- Joins a welding robot's forearm gear to its wrist frame, with the torch hose and motor leads inside.
- Datum: rear face, on the axis. Angles start at the left side and rise upwards.
- Rear: gear output with a spigot 104 × 3 mm and M5 threads on a 132 mm circle, at 20°, 45–135° and 225–315° in 18° steps; a 6 mm pin at −20°.
- Front, 342 mm ahead: wrist frame with the same spigot and circle. Six M5 threads at 45–135°, six 5.5 mm holes at 225–315°, a 5 mm pin at −20°.
- Inside: a 17 mm hose on the axis with 22 mm end fittings, and two lead connectors, 19 × 64 mm, which a fitter must reach from the right side. On the left wall, a clip for the leads needs an M5 thread 66 mm ahead of the rear face, and an earth terminal an M4 thread 229 mm ahead.
- Load: at most 1,000 N m of bending in any direction, 190 N m of twist.
- Spatter and dust, IP54. 300 a year, no hard tooling.

A plain tube with two flanges carries bending in every direction, which matters because this part rolls about its own axis.

It is sand cast in A356 round one core and turned at both ends. The body is 112 mm outside and 98 inside, so the wall is 7 mm.

The connectors need a window, 236 × 36 mm, in the right side. With the window on the stretched side, and the pad round it left out of the inertia, 1,000 N m gives 10⁶ × 67 / 2.43×10⁶ ≈ 28 MPa. Hardened to T6, as it must be, the alloy yields at about 165. The pad is milled flat 61 mm from the axis for a lid with eight M4 screws. Two lugs at the window's edge hold the connectors' clips.

The flanges are 154 mm across and 12 thick. Behind them the root is turned to 118 mm, which leaves room beside the M5 heads. The front flange is drilled above and tapped below, to match the frame.

The part in build123d (millimetres):

```python
"""Forearm tube. x runs forward along the axis, with the rear face at x = 256; y points left and z up."""

import math
from functools import cache
from typing import NamedTuple
from build123d import *

STOCK, DRAFT = 3, 1.2
NOTCH_W, NOTCH_DEPTH = 5, 3  # a gauge key drops into two notches when their axis stands at zero
LEAD = 0.5  # lead-in chamfer
PITCH = {3: 0.5, 4: 0.7, 5: 0.8, 6: 1, 8: 1.25, 10: 1.5, 12: 1.75}
CLEAR = {3: 3.4, 4: 4.5, 5: 5.5, 6: 6.6, 8: 9, 10: 11}
J4_OUTPUT = 256
TUBE_END, TUBE_D, TUBE_BORE, FLANGE_D, FLANGE_T, FLANGE_CIRCLE, FLANGE_PILOT = 598, 112, 98, 154, 12, 132, 104
PILOT_DEPTH = 4
LOOM_BOSS = (322, 41, 9)
COUPLING_LUGS = ((414, -48, 12.5), (508, -48, 12.5))
COUPLING_LUG_T = 8
EARTH_BOSS = (485, 41, 7)
FLANGE_ROOT, FLANGE_RELIEF, ROOT_RAMP = TUBE_D / 2 + 3, 4, 2.5  # the chamfered step that the blade leaves behind each flange
FLANGE_FAN = (-45, -27, -9, 9, 27, 45)
LID_X, LID_SIZE, LID_Y, LID_WINDOW, LID_SCREWS = 427, (280, 64, 2), -61, (236, 36), ((-130, -43, 43, 130), 24)
LID_PAD_ROOT, LID_PAD_DRAFT = -40, 2
X, Y, Z, ORIGIN = Vector(1, 0, 0), Vector(0, 1, 0), Vector(0, 0, 1), Vector(0, 0, 0)
CUT = Mode.SUBTRACT
BOTH = (1, -1)


def at(point, way, across=None):
    """A place whose z points along way."""
    return Plane(origin=point, x_dir=across, z_dir=way).location


def polar(r, degrees):
    return r * math.cos(math.radians(degrees)), r * math.sin(math.radians(degrees))


def across(way):
    """The two axes of the piece that lie across way."""
    return [axis for axis in (X, Y, Z) if abs(axis.dot(way)) < 0.5]


def ring(centre, way, d, angles):
    u, v = across(way)
    return [Vector(centre) + u * polar(d / 2, a)[0] + v * polar(d / 2, a)[1] for a in angles]


def upward(wire):
    face = Face(wire)
    return face if face.normal_at().Z > 0 else -face


def outline(corners):
    """A face through corners (u, v), or (u, v, radius) where they are round."""
    face = upward(Wire.make_polygon([c[:2] for c in corners]))
    for u, v, r in (c for c in corners if len(c) > 2):
        face = face.fillet_2d(r, [min(face.vertices(), key=lambda p: math.dist((p.X, p.Y), (u, v)))])
    return face


def oblong(u0, u1, v0, v1, r=0):
    return outline([(u, v, r) if r else (u, v) for u, v in ((u0, v0), (u1, v0), (u1, v1), (u0, v1))])


def disc(u, v, r):
    return upward(Wire.make_circle(r, Plane((u, v, 0))))


def hull(circles, inset=0.0):
    """The face inside a band laid anticlockwise round circles (u, v, radius)."""
    pairs = list(zip(circles, circles[1:] + circles[:1]))
    normals = [math.degrees(math.atan2(b[1] - a[1], b[0] - a[0]) - math.acos((a[2] - b[2]) / math.dist(a[:2], b[:2]))) for a, b in pairs]
    on = lambda c, angle: Vector(*c[:2]) + Vector(*polar(c[2] - inset, angle))
    edges = []
    for k, (a, b) in enumerate(pairs):
        start, end = normals[k - 1], normals[k]
        edges += [Edge.make_three_point_arc(on(a, start), on(a, start + (end - start) % 360 / 2), on(a, end)), Edge.make_line(on(a, end), on(b, end))]
    return upward(Wire(edges))


def prism(face, way, start, end, draft=0.0, edge=0.0):
    """A sketch across way, drawn from start to end along it; it narrows by draft, and its far edge is rounded."""
    u, v = across(way)
    length = abs(end - start)
    solid = Solid.extrude(face, Z * length)
    if draft:
        solid = solid.draft([f for f in solid.faces() if f.bounding_box().size.Z > length / 2], Plane.XY, draft)
    if edge:
        solid = solid.fillet(edge, solid.faces().sort_by(Axis.Z)[-1].edges())
    if (end - start) * u.cross(v).dot(way) < 0:
        solid = solid.mirror(Plane.XY)
    return at(way * start, u.cross(v), u) * solid


def parted(face, way, low, parting, high, edge=0.0, draft=DRAFT):
    """A sketch drawn both ways from the parting, with draft."""
    return prism(face, way, parting, low, draft, edge).fuse(prism(face, way, parting, high, draft, edge))


def spun(profile, place=None):
    """A profile of (radius, z), or (radius, z, fillet), revolved about z."""
    section = Plane.XZ * outline(profile) if any(len(p) > 2 for p in profile) else Face(Wire.make_polygon([(r, 0, z) for r, z in profile]))
    solid = Solid.revolve(section, 360, Axis.Z)
    return place * solid if place else solid


def rod(d, z0, z1, place=None, bore=0):
    return spun([(bore / 2, z0), (d / 2, z0), (d / 2, z1), (bore / 2, z1)], place)


class Holes(NamedTuple):
    """Holes from the points `at` into the metal, against `way`. Raw metal stands `top` above them; `head` is a counterbore down to them."""

    way: Vector
    at: list
    d: float
    depth: float
    kind: str = "clear"  # or "blind", "ream", "tap", "tap through", "sunk tap"
    top: float = 0
    head: float = 0
    fine: float = 0
    drilled: float = 0  # depth of the core hole, where it runs on
    pointed: bool = False  # it ends in the point of a twist drill

    @property
    def pitch(self):
        return self.fine or PITCH[self.d]

    @property
    def core_depth(self):
        return self.drilled or self.depth + {"tap": 3 * PITCH.get(self.d, 0), "ream": 2}.get(self.kind, 0)

    def solids(self):
        r, core = self.d / 2, (self.d - (self.pitch if "tap" in self.kind else 0.2)) / 2
        profile = [(0, self.top), (r, self.top), (r, -self.depth)]
        if self.head:
            head = self.head / 2
            profile[1:2] = [(head + self.top, self.top), (r, r - head)] if self.kind == "sunk tap" else [(head, self.top), (head, 0), (r, 0)]
        if self.core_depth > self.depth:
            profile += [(core, -self.depth), (core, -self.core_depth)]
        hole = spun(profile + [(0, -self.core_depth - 0.6 * core * self.pointed)] if self.depth else [(0, self.top), (self.head / 2, self.top),
            (self.head / 2, 0), (0, 0)])
        return [at(p, self.way) * hole for p in self.at]

    def threads(self):
        return [{"male": False, "d": self.d, "pitch": self.pitch, "from": Vector(p), "to": Vector(p) - self.way * self.depth} for p in self.at]


class Flat(NamedTuple):
    """A milled face at a level along way: an oblong (u0, u1, v0, v1), with corners of radius r where it has walls."""

    way: Vector
    level: float
    box: tuple
    top: float = STOCK
    r: float = 0

    def solids(self):
        sign = sum(self.way)
        return [prism(oblong(*self.box, self.r), self.way * sign, self.level, self.level + sign * self.top)]


class Notch(NamedTuple):
    """A round-ended slot between two points of the face that it is sunk into; as it comes, a zero notch."""

    way: Vector
    start: tuple
    end: tuple
    depth: float = NOTCH_DEPTH
    width: float = NOTCH_W

    def solids(self):
        along = Vector(self.end) - Vector(self.start)
        return [at(self.start, self.way, along) * prism(hull(((0, 0, self.width / 2), (along.length, 0, self.width / 2))), Z, -self.depth, 1)]


def blend(piece, shape, r):
    """Adds a shape to the piece that is being built, with a fillet where the two meet."""
    add(shape)
    fillet(piece.edges(Select.NEW), r)


def machine(cuts):
    if tools := [solid for cut in cuts for solid in cut.solids()]:
        add(tools, mode=CUT)


TOP_FAN, BOTTOM_FAN = ([middle + a for a in FLANGE_FAN] for middle in (90, 270))
REAR_FAN, FLANGE_DOWEL, FLANGE_PIN = TOP_FAN + BOTTOM_FAN + [20], [-20], 6
flange_points = lambda x, angles: ring((x, 0, 0), X, FLANGE_CIRCLE, angles)
J4_PIN = flange_points(J4_OUTPUT, FLANGE_DOWEL)[0]
LID_POINTS = [(u, s * LID_SCREWS[1]) for u in LID_SCREWS[0] for s in BOTH]
TUBE_CUTS = [
    Flat(-Y, LID_Y, (LID_X - LID_SIZE[0] / 2 - 4, LID_X + LID_SIZE[0] / 2 + 4, -45, 45), r=10),
    Holes(-Y, [(LID_X + u, LID_Y, v) for u, v in LID_POINTS], 4, 8, "tap"),
    *(Notch(Y, (x - 2, FLANGE_D / 2, 0), (x + FLANGE_T + 2, FLANGE_D / 2, 0)) for x in (J4_OUTPUT, TUBE_END - FLANGE_T)),
]
TUBE_HOLES = [
    Holes(-X, flange_points(J4_OUTPUT, REAR_FAN), CLEAR[5], FLANGE_T),
    Holes(-X, [J4_PIN], FLANGE_PIN, 7, "ream", drilled=7, pointed=True),
    Holes(X, flange_points(TUBE_END, TOP_FAN), CLEAR[5], FLANGE_T),
    Holes(X, flange_points(TUBE_END, BOTTOM_FAN), 5, FLANGE_T, "tap through"),
    Holes(X, flange_points(TUBE_END, FLANGE_DOWEL), 5, 7, "ream", drilled=7, pointed=True),
    Holes(-Y, [LOOM_BOSS], 5, 8, "tap", pointed=True),
    Holes(-Y, [EARTH_BOSS], 4, 8, "tap", pointed=True),
    Holes(-Y, COUPLING_LUGS, 5, COUPLING_LUG_T, "tap through"),
]
TUBE_ENDS = at((J4_OUTPUT, 0, 0), X), at((TUBE_END, 0, 0), -X)


def lid_pad():
    w, h = LID_SIZE[0] / 2 + 1, LID_SIZE[1] / 2 + 1
    return oblong(LID_X - w, LID_X + w, -h, h, 7)


@cache
def tube_casting():
    rim = FLANGE_D / 2 + STOCK
    with BuildPart() as tube:
        add(rod(TUBE_D, J4_OUTPUT + 5, TUBE_END - 5, at(ORIGIN, X)))
        for end in TUBE_ENDS:
            add(rod(2 * rim, -10, 30, end) & parted(oblong(*sorted((end * Pos(0, 0, z)).position.X for z in (-STOCK - 1, FLANGE_T + STOCK + 0.5)),
                -100, 100), Y, -100, 0, 100))
        blend(tube, prism(lid_pad(), Y, LID_PAD_ROOT, LID_Y - STOCK, LID_PAD_DRAFT), 4)
    return tube.part


@cache
def tube_rooms():
    """The bore, and the window in which the couplings of the wrist motors' leads lie"""
    with BuildPart() as room:
        add(rod(TUBE_BORE, J4_OUTPUT - 5, TUBE_END + 5, at(ORIGIN, X)))
        for x, y, z in (LOOM_BOSS, EARTH_BOSS):
            add(prism(disc(x, z, 7), Y, TUBE_D / 2, y, 5), mode=CUT)
        add(prism(oblong(LID_X - LID_WINDOW[0] / 2, LID_X + LID_WINDOW[0] / 2, -LID_WINDOW[1] / 2, LID_WINDOW[1] / 2, 8), Y, LID_Y - 20, -30, DRAFT))
        for x, y, z in COUPLING_LUGS:
            add(prism(hull(((x, z, 5.5), (x, z + 18, 9))), Y, y, y + COUPLING_LUG_T), mode=CUT)
    return [room.part]


r, pilot, relief = FLANGE_D / 2, FLANGE_PILOT / 2, FLANGE_T + FLANGE_RELIEF
with BuildPart() as tube:
    add(tube_casting())
    add(tube_rooms(), mode=CUT)
    for end in TUBE_ENDS:
        add(spun([(0, -8), (r + 8, -8), (r + 8, relief), (FLANGE_ROOT - ROOT_RAMP, relief), (FLANGE_ROOT, relief - ROOT_RAMP),
                  (FLANGE_ROOT, FLANGE_T), (r - LEAD, FLANGE_T), (r, FLANGE_T - LEAD), (r, 1), (r - 1, 0),
                  (pilot + LEAD, 0), (pilot, LEAD), (pilot, PILOT_DEPTH), (0, PILOT_DEPTH)], end), mode=CUT)
    machine(TUBE_CUTS + TUBE_HOLES)

result = tube.part
```
